Design the cover for the top of a surveying instrument's telescope, 3,000 a year, IP65. Heights are from the telescope body's top face, 62 wide and 96 long with 6 mm corners. The tilting axis lies 27.7 mm below it, 43 mm from the rear end.

A gasket on that face needs a 0.5 mm gap. M2.5 threads stand 4.5 mm in from the sides and 5.5 mm in from the ends. Electronics inside reach up to +16. A guide lamp, 11 mm across, looks out forward, its axis central at +15.3. On top goes an aiming sight, 22 mm long, with two 2.2 mm thread-forming screws 6.3 mm right of the middle, 9 mm ahead of the tilting axis and 3 mm behind it.

The telescope swings right round between uprights 66 mm apart, and anything more than 77 mm from the tilting axis hits the floor. Its underside needs a cover on the same screw pattern, also with a sight but without a lamp; the electronics there stand 18.7 mm out from the body's face.

One mould can serve top and bottom, since only the lamp and the height of the electronics differ, and even the bosses for the sight end at +24.1, clear of both. So I mould a plain shell in PC-ABS and bore the 11.1 mm lamp hole afterwards in those for the top. A raised field on the front brings the wall there to 3 mm, which gives the lamp something to be bonded in.

The shell is 2.2 mm thick and 31.3 mm high. Its ends and sides lean inward, which serves as draft and pulls the upper edges in to about 72 mm from the tilting axis, inside the 77 mm limit. At the base it keeps to the body's 62 mm, so 2 mm stays free on either side.

The top is a shallow dome of 200 mm radius, cut flat in the middle to seat the sight, which leaves the shell 1.6 mm thick there. Two bosses under it have 1.8 mm pilot holes, 6 deep.

The four corners are scooped out, so the M2.5 heads sit low and a driver reaches them. Under each, a 5 mm stop, 0.5 high, lands on the body and sets the gasket's gap.

The part in build123d (millimetres):

```python
"""Upper cap. The origin lies on the tilting axis, midway between the sides, with y forward; the telescope body's top face is at z = 27.7."""

import functools
import math
from typing import NamedTuple
from build123d import *

class Holes(NamedTuple):
    """Like holes: mouths, the way in, diameter, depth and kind (drilled, flat, reamed, tapped blind, threaded through, or a milled flute)."""
    mouths: list
    way: tuple
    d: float
    depth: float
    kind: str = "drilled"


def slope(angle):
    return math.tan(math.radians(angle))


FRONT = (0, -1, 0)
PITCH = {2: 0.4, 2.5: 0.45, 3: 0.5, 4: 0.7, 5: 0.8}
CLEAR = {2: 2.4, 2.5: 2.9, 3: 3.4, 4: 4.5, 5: 5.5}
PILOT = 1.8  # moulded hole for a 2.2 thread-forming screw
WALL = 2.2  # covers
GASKET = 0.5
SHEET_DRAFT = 1
TELESCOPE_HALF = 31
BOX_BACK = -43
BOX_FRONT = 53
BOX_HALF_H = 27.7
BOX_R = 6
CAP_Z, CAP_TOP, CAP_DOME, CAP_SEAT = BOX_HALF_H + GASKET, 59, 200, 32.5
CAP_BOLTS = [(x, y) for x in (26.5, -26.5) for y in (BOX_BACK + 5.5, BOX_FRONT - 5.5)]
SIGHT_BOLTS = [(6.3, 9), (6.3, -3)]
SIGHT_Y = (-8, 14)
GUIDE_Z, GUIDE_D = 43, 11
CUT, KEEP = Mode.SUBTRACT, Mode.INTERSECT
ON_BASE = (Align.CENTER, Align.CENTER, Align.MIN)


def rod(places, d, z0, z1, mode=Mode.ADD, at=Plane.XY):
    with Locations(at.offset(min(z0, z1))), Locations(*places):
        Cylinder(d / 2, abs(z1 - z0), align=ON_BASE, mode=mode)


def post(places, d, root, tip, draft=SHEET_DRAFT, mode=Mode.ADD, at=Plane.XY):
    """Drafted bosses or pins; d is the diameter at the tip."""
    radii = (d / 2 + abs(tip - root) * slope(draft), d / 2)
    with Locations(at.offset(min(root, tip))), Locations(*places):
        Cone(*(radii if tip > root else radii[::-1]), abs(tip - root), align=ON_BASE, mode=mode)


def grown(box, by):
    return box[0] - by, box[1] + by, box[2] - by, box[3] + by


def oblong(box, r, z, at=Plane.XY):
    """Sketch of the rectangle (x0, x1, y0, y1) with corner radius r."""
    x0, x1, y0, y1 = box
    with BuildSketch(at.offset(z)) as sketch:
        with Locations(((x0 + x1) / 2, (y0 + y1) / 2)):
            RectangleRounded(x1 - x0, y1 - y0, r) if r else Rectangle(x1 - x0, y1 - y0)
    return sketch.sketch


def pad(box, r, root, tip, draft=SHEET_DRAFT, mode=Mode.ADD, at=Plane.XY):
    """A drafted block; box and r are those of the tip."""
    more = abs(tip - root) * slope(draft)
    loft([oblong(grown(box, more), r + more if r else 0, root, at), oblong(box, r, tip, at)], ruled=True, mode=mode)


def core_hole(holes):
    """Diameter and depth of the drill that goes before a blind tap."""
    return holes.d - PITCH[holes.d], holes.depth + 1.6 * PITCH[holes.d]


def drill(*patterns):
    tools = []
    for holes in patterns:
        sizes = [(holes.d, holes.depth), core_hole(holes)] if holes.kind == "tapped" else [(holes.d, holes.depth)]
        tools += [Solid.make_cylinder(d / 2, depth, Plane(mouth, z_dir=holes.way)) for mouth in holes.mouths for d, depth in sizes]
    if tools:
        add(tools, mode=CUT)


BOX = (-TELESCOPE_HALF, TELESCOPE_HALF, BOX_BACK, BOX_FRONT)


def cap_corners(reach):
    """A rectangle over each corner screw, reaching inward from it and out past the walls."""
    return [(x - (reach if x > 0 else 15), x + (15 if x > 0 else reach), y - (reach if y > 0 else 15), y + (15 if y > 0 else reach)) for x, y in CAP_BOLTS]


CAP_EDGE, CAP_STOP_D = 4.2, 5
CAP_PANEL = [(21, 53.8, CAP_Z), (17, 50.3, 49), (15, 49.9, 51), (11, 49.3, 52.2)]  # the raised field on the objective's side: half width, face and height


@functools.cache
def cap_skin(wall=0.0):
    """A telescope cover's outside, or with a wall its room: leaning ends under a dome."""
    top = (-TELESCOPE_HALF + 2.2, TELESCOPE_HALF - 2.2, BOX_BACK + 4.5, BOX_FRONT - 5.5)
    with BuildPart() as skin:
        loft([oblong(grown(BOX, -wall), BOX_R - wall, CAP_Z), oblong(grown(top, -wall), BOX_R - wall, CAP_TOP + 2)], ruled=True)
        with Locations((0, sum(SIGHT_Y) / 2, CAP_TOP + 0.6 - CAP_DOME)):
            Sphere(CAP_DOME - wall, rotation=(90, 0, 0), mode=KEEP)
        fillet(skin.faces().sort_by(Axis.Z)[-1].edges(), CAP_EDGE - wall)
    return skin.part


def cap_scallops(wall, mode=CUT):
    for box in cap_corners(2.8 + wall):
        pad(box, 2.8 + wall, CAP_TOP + 1, CAP_Z if wall else CAP_SEAT, mode=mode)


def cap_room(wall):
    with BuildPart() as room:
        add(cap_skin(wall))
        cap_scallops(wall - 0.3)
    return room.part


@functools.cache
def cap_moulding():
    with BuildPart() as room:
        add(cap_room(WALL))
        post(SIGHT_BOLTS, 4.6, CAP_TOP, CAP_TOP - 7.2, mode=CUT)
    with BuildPart() as cap:
        add(cap_skin())
        split(bisect_by=Plane.XY.offset(CAP_TOP), keep=Keep.BOTTOM)
        cap_scallops(0)
        loft([oblong((-half, half, y - 4, y), 0.8, z) for half, y, z in CAP_PANEL], ruled=True)
        add(room.part, mode=CUT)
        rod(CAP_BOLTS, CAP_STOP_D, BOX_HALF_H, CAP_Z)
        rod(CAP_BOLTS, CLEAR[2.5], BOX_HALF_H, CAP_SEAT, CUT)
        rod(SIGHT_BOLTS, PILOT, CAP_TOP - 6, CAP_TOP, CUT)
    return cap.part


GUIDE_HOLE = Holes([(0, BOX_FRONT, GUIDE_Z)], FRONT, GUIDE_D + 0.1, 7, "flat")

with BuildPart() as cap:
    add(cap_moulding())
    drill(GUIDE_HOLE)

result = cap.part
```
